This is the left longitudinal member of a spraying quadcopter's frame, between the front and rear bulkheads.

Positions are from mid-length (minus towards the nose) and mid-height.
- Fits between shoulders at ±160; inner and outer neighbours lie 20 mm apart, upper and lower ones 40 mm apart.
- Bulkhead tenons, inner face: M5 at ±93, 105, 117, 129, height +15; also ±93, height −15.
- Plate straps, underside: M5 at ±103, 115, 127, 139, 151, 5 mm from the inner face.
- M5 at heights ±15: cross member at +76, right through; tank pocket at −62, inner face.
- Arm clips, outer face: 4.2 mm tapping screws at ±104.5 and ±131.5, heights ±15.
- Top face, 12.5 mm from the inner face: the same screws at −148, −75, −49, 22, 48, 119, 145.
- Power leads run through it; their 21 × 10.2 mm connector must pass, clear of screw ends.
- Bending: 148 N·m at +76.
- Fertiliser mist. 3,000 a year.

The section is constant and the holes are many, so I extrude 6063-T6, saw it to 320 mm, drill and tap it in a jig, and anodise it against the mist.

The neighbours fix the outside at 20 × 40 mm; the inside is mine. A 16 × 22 mm duct in the middle passes the connector. Above and below it, two small chambers, 9 × 5 mm, take the ends of the clip and top-face screws, so those points never reach the cables. Only the strap screws' holes open into the duct, near its inner wall.

Beside the chambers the inner wall is 9 mm thick, which gives the M5 screws full threads. Elsewhere the walls are 1.5 to 2.5 mm.

The weakest section is at +76, where the cross member's screws pass right through. There 148 N·m over a section modulus of about 2,260 mm³ gives 66 MPa, well below this alloy's yield.

The part in CadQuery (millimetres):

```python
"""Left side rail. x and z run from its middle, y from the aircraft's centre plane: the inner face lies at y = -134."""

import cadquery as cq

RAIL_X, RAIL_Y, RAIL_W, RAIL_H, RAIL_WALL = 160, 154, 20, 40, 2
RAIL_IN, TOP = RAIL_Y - RAIL_W, RAIL_H / 2
LANE_Y, CHAMBER_Y, CHAMBER_AT, CHAMBER_H, DUCT_Z = 146.5, 143, 15, 5, 11  # a rail's screws end in two chambers, above and below its cable duct
TENON_SCREWS = [(93, CHAMBER_AT), (105, CHAMBER_AT), (117, CHAMBER_AT), (129, CHAMBER_AT), (93, -CHAMBER_AT)]
STRAP_SCREWS = [(x, 139) for x in (103, 115, 127, 139, 151)]
BAR_X = 76
SEAT_X = (-161, 35)
SEAT_SCREW = 13
GUIDE_X = 132
LUG_X = -62
CLIP_X = 118
CLIP_SCREW = 13.5
SIDES = (-1, 1)


def bar(y0, y1, z0, z1, r):
    """A bar as long as the rail, its long edges rounded."""
    return (
        cq.Workplane("YZ")
        .center((y0 + y1) / 2, (z0 + z1) / 2)
        .rect(abs(y1 - y0), z1 - z0)
        .extrude(RAIL_X, both=True)
        .edges("|X")
        .fillet(r)
    )


def drill(plane, origin, points, d, depth):
    """Round tools from the plane; a negative depth runs against its normal."""
    return cq.Workplane(plane, origin=origin).pushPoints(points).circle(d / 2).extrude(depth)


out = -(RAIL_Y - RAIL_WALL)
rail = bar(-RAIL_Y, -RAIL_IN, -TOP, TOP, 1.5)
rail = rail.cut(bar(out, -(RAIL_IN + RAIL_WALL), -DUCT_Z, DUCT_Z, 1.5))
for s in SIDES:
    rail = rail.cut(bar(out, -CHAMBER_Y, s * CHAMBER_AT - CHAMBER_H / 2, s * CHAMBER_AT + CHAMBER_H / 2, 0.6))

# Only the holes for the straps' screws open to the duct.
down = [(x + s * SEAT_SCREW, -LANE_Y) for x in (*SEAT_X, GUIDE_X, LUG_X) for s in SIDES if abs(x + s * SEAT_SCREW) < RAIL_X]
straps = [(s * x, -y) for s in SIDES for x, y in STRAP_SCREWS]
tenons = [(s * x, z) for s in SIDES for x, z in TENON_SCREWS]
lugs = [(LUG_X, s * CHAMBER_AT) for s in SIDES]
bars = [(BAR_X, s * CHAMBER_AT) for s in SIDES]
clips = [(s * CLIP_X + u * CLIP_SCREW, v * CHAMBER_AT) for s in SIDES for u in SIDES for v in SIDES]

inner_face, outer_face = (0, -RAIL_IN, 0), (0, -RAIL_Y, 0)
result = (
    rail.cut(drill("XY", (0, 0, TOP), down, 3.4, -5))
    .cut(drill("XY", (0, 0, -TOP), straps, 5, 10.7))
    .cut(drill("XZ", inner_face, tenons + lugs, 5, 10.7))
    .cut(drill("XZ", outer_face, bars, 5.2, -(RAIL_W + 3)))
    .cut(drill("XZ", outer_face, clips, 3.4, -5))
)
```
